In a robot's base, cables roll round the swivel axis in a circular chain. This wall guides the chain on its inner side.

Datum: swivel axis and top of the trough floor; angles run anticlockwise from the front.

- The floor is a flat steel ring, 240 to 424 mm across.
- The chain is 34 mm wide, centred on a 146 mm radius, and its loop stands 178 mm high. It wants 1 to 3 mm of play on each side.
- A steel shelf joins the wall from 22° to 168°, its underside at 142 mm.
- Inside stands a pedestal of 117 mm radius at its foot. Ribs turn overhead at 184 mm.
- Two earth leads cross between 145° and 157°, at 75 to 87 mm height.
- An 8 mm grease hose crosses at 180°, its centre about 22 mm up, sloping at 41°.
- The chain only leans on the wall. Indoor air, some grease. 400 needed yearly.

The load is slight, so 1.5 mm S235 sheet will do. It is laser-cut flat with its openings, rolled into a ring and seam-welded. It is then welded to the floor and shelf, and zinc plated with them.

A mean radius of 126 mm puts the outer face at 126.75 mm. The chain's inner side runs at 129 mm, which leaves 2.25 mm of play.

The wall is 176 mm high. That guides all but the top 2 mm of the chain's loop and stays at least 8 mm below the turning ribs.

A window from 125° to 170° lets the earth leads through. It stops at 136 mm, so the shelf still has whole wall to be welded to at 142 mm. Next to it, a low gap runs on to 184° and is 32 mm high. The sloping hose reaches about 28 mm there, so it clears the edge by some 4 mm.

CAD program (CadQuery, mm):

```python
"""Inner trough wall."""

import cadquery as cq

FLOOR_T = 22
NEAR_R, FAR_R = 146, 186
CHAIN_W = 34
CHAIN_BEND = 72
TROUGH_T = 1.5
LANE_W = FAR_R - NEAR_R
TROUGH_Z = FLOOR_T + TROUGH_T
CHAIN_TOP = TROUGH_Z + CHAIN_W + 2 * CHAIN_BEND
INNER_WALL_R = NEAR_R - LANE_W / 2
INNER_WALL_WINDOW = (125, 170)  # the window lies between two angles; in the inner wall it lets the earth leads through
WALL_H, WINDOW_H, HOSE_GAP_H, HOSE_GAP_END = CHAIN_TOP - TROUGH_Z - 2, 136, 32, 184


def wall_gaps(window):
    """Its openings, each as two angles and a height: the window, and the gap for the grease hose."""
    first, last = window
    return [(first, last, WINDOW_H), *([(last, HOSE_GAP_END, HOSE_GAP_H)] if last < HOSE_GAP_END else [])]


def sector(inner, outer, angles, zs):
    return (
        cq.Workplane("XZ")
        .polyline([(inner, zs[0]), (outer, zs[0]), (outer, zs[1]), (inner, zs[1])])
        .close()
        .revolve(max(angles) - min(angles), (0, 0, 0), (0, 1, 0))
        .rotate((0, 0, 0), (0, 0, 1), min(angles))
    )


ring = (
    cq.Workplane("XY")
    .circle(INNER_WALL_R + TROUGH_T / 2)
    .circle(INNER_WALL_R - TROUGH_T / 2)
    .extrude(WALL_H)
)
for *angles, height in wall_gaps(INNER_WALL_WINDOW):
    ring = ring.cut(sector(INNER_WALL_R - TROUGH_T, INNER_WALL_R + TROUGH_T, angles, (0, height)))

result = ring
```
